- Job: closes the floor and back of a robot's lidar slot and hides the electronics below. 3,000 a year, dry rooms.
- Datum: floor midway between the drive wheels; x right, y forward, z up, in mm.
- Lidar: 48 diameter at (0, 207), top at z 241. It needs 270 degrees free.
- Deck: top at z 187, M4 nuts at (±168, 152) and (±178, 48).
- Steel walls on the deck run from (35, 145) to (169, −3), and mirrored, up to z 252. They must be hidden.
- Slot roof: underside at z 243.5, open over those walls.
- Surrounding skin, inside face: y 276 in front, x ±224 at y 20. The slot ends at y −44.
- Two depth cameras look out 44 degrees to each side and 28 degrees up, through panes 56 × 15 × 1 centred at (±67, 241, 196).
- A 12 mm push switch must be reachable from the right.

One ABS moulding can be floor, rear wall and camera pockets if everything opens upward. The floor lies at z 209 and is 2.5 mm thick. Behind the lidar rises a wedge whose walls run parallel to the steel ones and leave about 275 degrees free. They lean 3 degrees for the draw and stop 0.3 mm under the roof.

The pocket walls lean 28 degrees. That sets each pane square to its camera and also lets the tool open without a slide. Each opening's upper edge lies 6.4 mm up the wall from the pane's centre and the pane reaches 7.5 mm, so the pane laps its opening by about 0.7 mm or more all round. With the opening's edge 1 mm higher, the two upper edges would coincide within 0.02 mm, and slits of up to 0.3 mm would stay open at each pane's rounded upper corners. The lidar's hole is 50 mm, 1 mm clear all round.

Four sunk seats reach down to the deck, so the screw heads stay below the floor. Their 5.2 mm holes let the moulding settle inside the skin, from which its edge keeps 0.6 mm. The switch goes in the wedge's right wall. Its 12.2 mm hole lies across the draw, so it is drilled afterwards.

CAD program (CadQuery, mm):

```python
"""Slot floor."""

import math
import cadquery as cq

X = cq.Vector(1, 0, 0)
Z = cq.Vector(0, 0, 1)
HANDS = (1, -1)  # right, left
WALL = 3  # outer shells
THIN = 2.5  # inner panels and trim
SEAM_W, SEAM_DEPTH = 1.5, 0.6  # the seams across the slot's floor are grooves
LOWER_ROWS = [(274, 45, -256, 45, 214.5, 3.1, 3.8, 20), (277, 105, -259, 105, 220.5, 3.1, 3.8, 20), (280, 175, -261, 175, 226, 3.1, 3.7, 20),
              (277, 255, -263, 255, 228.5, 3.1, 3.7, 20), (269, 360, -263, 360, 229.3, 3.1, 3.7, 20), (259.5, 480, -260, 480, 229.4, 3.1, 3.7, 20),
              (248.5, 600, -255, 600, 229.4, 3.1, 3.7, 20)]
SLOT_HIGH = 246
SLOT_END = -44
FLOOR_Z, FLOOR_SEAM_Y, LIDAR_Y, LIDAR_D = 209, 125, 207, 48
WEDGE = [(0, 168), (35, 168, 15), (240, -57), (240, -120), (0, -120)]  # the wall behind the lidar leaves it over 270 degrees
POCKET = [(5, 291), (112, 189, 25), (215, 276), (110, 380)]
POCKET_Z, POCKET_LEAN, PROW_LAND = 180, 28, 275
FLANK, FLANK_TURN = (62.5, 236.2, 0), -43.6  # the middle of the prow's right flank, y outward
WINDOW_W = 56
WINDOW_Z = 196
FLOOR_WELLS = [(s * x, y) for s in HANDS for x, y in ((168, 152), (178, 48))]
WEDGE_DRAFT, SWITCH_Z, SWITCH_BACK, SWITCH_HOLE = 3, 227, 52, 12.2  # the power switch sits in the wedge's right wall, SWITCH_BACK from the outline's corner at (240, -57), which the skin trims off
WEDGE_WAY = (cq.Vector(*WEDGE[1][:2]) - cq.Vector(*WEDGE[2])).normalized()
POWER_SWITCH = cq.Plane(
    origin=cq.Vector(*WEDGE[2], SWITCH_Z) + WEDGE_WAY * SWITCH_BACK,
    xDir=WEDGE_WAY,
    normal=WEDGE_WAY.cross(Z) * math.cos(math.radians(WEDGE_DRAFT)) + Z * math.sin(math.radians(WEDGE_DRAFT)),
)
DECK_Z, DECK_T = 184, 3
SEAT_Z = DECK_Z + DECK_T
SCREW_HEAD, SCREW_CLEAR = 8.6, 4.5


def outline(points):
    """A wire through corners (u, v) or (u, v, radius)."""
    wire = cq.Wire.makePolygon([cq.Vector(*p[:2]) for p in points], close=True)
    for u, v, radius in [p for p in points if len(p) == 3]:
        corner = min(wire.Vertices(), key=lambda w: (w.Center() - cq.Vector(u, v)).Length)
        wire = wire.fillet2D(radius, [corner])
    return wire


def both(half):
    """The whole outline of a right half that starts and ends on the centre line."""
    return [*half[1:-1], *((-p[0], *p[1:]) for p in half[-2:0:-1])]


def grown(wire, by):
    """The outline moved outward by so much."""
    return wire.offset2D(by, "intersection")[0] if by else wire


def tapered(wire, z0, by0, z1, by1):
    """An outline with draft: grown by by0 at z0 and by by1 at z1."""
    sections = [grown(wire, by).translate(cq.Vector(0, 0, z)) for z, by in ((z0, by0), (z1, by1))]
    return cq.Workplane(obj=cq.Solid.makeLoft(sections, True))


def block(x0, x1, y0, y1, z0, z1):
    return cq.Workplane("XY", origin=(x0, y0, z0)).box(x1 - x0, y1 - y0, z1 - z0, centered=False)


def sunk(z, head):
    """Cones over the floor's screws that widen by their draft."""
    top = head / 2 + 60 * math.tan(math.radians(1))
    return cq.Compound.makeCompound([cq.Solid.makeCone(head / 2, top, 60, cq.Vector(x, y, z)) for x, y in FLOOR_WELLS])


def between(rows, v):
    """The row at v, on a smooth curve through all rows."""
    k = min(max(int(v), 0), len(rows) - 2)
    t, b, c = v - k, rows[k], rows[k + 1]
    a = rows[k - 1] if k else [2 * p - q for p, q in zip(b, c)]
    d = rows[k + 2] if k + 2 < len(rows) else [2 * q - p for p, q in zip(b, c)]
    return [q + t / 2 * (r - p + t * (2 * p - 5 * q + 4 * r - s + t * (3 * (q - r) + s - p))) for p, q, r, s in zip(a, b, c, d)]


def oval(row, angle):
    """A point of a section's right half, at an angle from straight ahead."""
    front, front_z, rear, rear_z, half, full_front, full_rear, widest = row
    s, c = math.sin(angle), math.cos(angle)
    n, length = (full_front, front - widest) if c > 0 else (full_rear, widest - rear)
    r = (abs(s) ** n + abs(c) ** n) ** (-1 / n)
    y = widest + length * r * c
    return cq.Vector(half * r * s, y, rear_z + (front_z - rear_z) * (y - rear) / (front - rear))


def flip(vectors, hand):
    return [cq.Vector(hand * p.x, p.y, p.z) for p in vectors]


def lofted(rows, inset, steps=1, count=16):
    """The solid through the rows, its surface moved in by inset."""
    sections = []
    for v in [k / steps for k in range((len(rows) - 1) * steps + 1)]:

        def at(angle, dv=0.0):
            return oval(between(rows, v + dv), angle)

        angles = [math.pi * k / count for k in range(count + 1)]
        points = [at(a) + (at(a + 0.01) - at(a - 0.01)).cross(at(a, 0.05) - at(a, -0.05)).normalized() * inset for a in angles]
        if v in (0, len(rows) - 1):
            up = X.cross(points[0] - points[-1]).normalized()
            points = [p - up * (p - points[0]).dot(up) for p in points]
        ways = [X * (points[1] - points[0]).Length, X * -(points[-1] - points[-2]).Length]
        edges = [
            cq.Edge.makeSpline(flip(points, s), tangents=flip(ways, s), parameters=[float(k) for k in range(count + 1)], scale=False)
            for s in HANDS
        ]
        sections.append(cq.Wire.assembleEdges(edges))
    return cq.Workplane(obj=cq.Solid.makeLoft(sections))


def slot_ground(inset):
    """The slot's floor, with the wedge behind the lidar and the two pockets of the depth cameras."""
    lean, draft = math.radians(POCKET_LEAN), math.radians(WEDGE_DRAFT)

    def pocket_by(z):
        return (z - FLOOR_Z) * math.tan(lean) + inset / math.cos(lean)

    def wedge_by(z):
        return (SWITCH_Z - z) * math.tan(draft) - inset

    low, high = POCKET_Z - inset, FLOOR_Z + 1
    pocket = tapered(outline(POCKET), low, pocket_by(low), high, pocket_by(high))
    low, high = FLOOR_Z - 5, SLOT_HIGH - THIN - 0.3 + inset
    wedge = tapered(outline(both(WEDGE)), low, wedge_by(low), high, wedge_by(high))
    return block(-260, 260, -130, 330, 150, FLOOR_Z - inset).cut(pocket).cut(pocket.mirror("YZ")).union(wedge)


def slot_floor_outside():
    seams = block(78, 250, FLOOR_SEAM_Y - SEAM_W / 2, FLOOR_SEAM_Y + SEAM_W / 2, FLOOR_Z - SEAM_DEPTH, FLOOR_Z).mirror("YZ", union=True)
    return slot_ground(0).cut(sunk(SEAT_Z + WALL, SCREW_HEAD)).cut(seams)


def slot_floor_inside():
    nose = tapered(
        outline([(-60, PROW_LAND - 0.5 - WALL), (60, PROW_LAND - 0.5 - WALL), (60, PROW_LAND - 0.5), (-60, PROW_LAND - 0.5)]),
        POCKET_Z - 4, -0.35, FLOOR_Z, 0,
    )  # the prow's face between the pockets
    return slot_ground(THIN).cut(sunk(SEAT_Z, SCREW_HEAD + 4)).cut(nose)


def sights():
    """The cameras look through here; each pane laps its opening by 0.7 or more."""
    opening, window = [
        block(3 - WINDOW_W / 2, WINDOW_W / 2 - 3, back, 9.4, POCKET_Z, top).edges("|Z").fillet(2.5)
        for back, top in ((3.9, FLOOR_Z), (-10, WINDOW_Z + 4.5))
    ]
    return opening.union(window).rotate((0, 0, 0), (0, 0, 1), FLANK_TURN).translate(FLANK).mirror("YZ", union=True)


lidar = cq.Workplane("XY", origin=(0, LIDAR_Y, 200)).circle((LIDAR_D + 2) / 2).extrude(20)
bores = cq.Workplane("XY", origin=(0, 0, SEAT_Z - 1)).pushPoints(FLOOR_WELLS).circle((SCREW_CLEAR + 0.7) / 2).extrude(WALL + 2)
switch = cq.Workplane(POWER_SWITCH).workplane(offset=-8).circle(SWITCH_HOLE / 2).extrude(12)

result = (
    block(-250, 250, SLOT_END - 4, PROW_LAND, 160, SLOT_HIGH)
    .intersect(lofted(LOWER_ROWS, WALL + 0.6, 2))
    .intersect(slot_floor_outside())
    .cut(slot_floor_inside())
    .cut(lidar)
    .cut(bores)
    .cut(sights())
    .cut(switch)
)
```
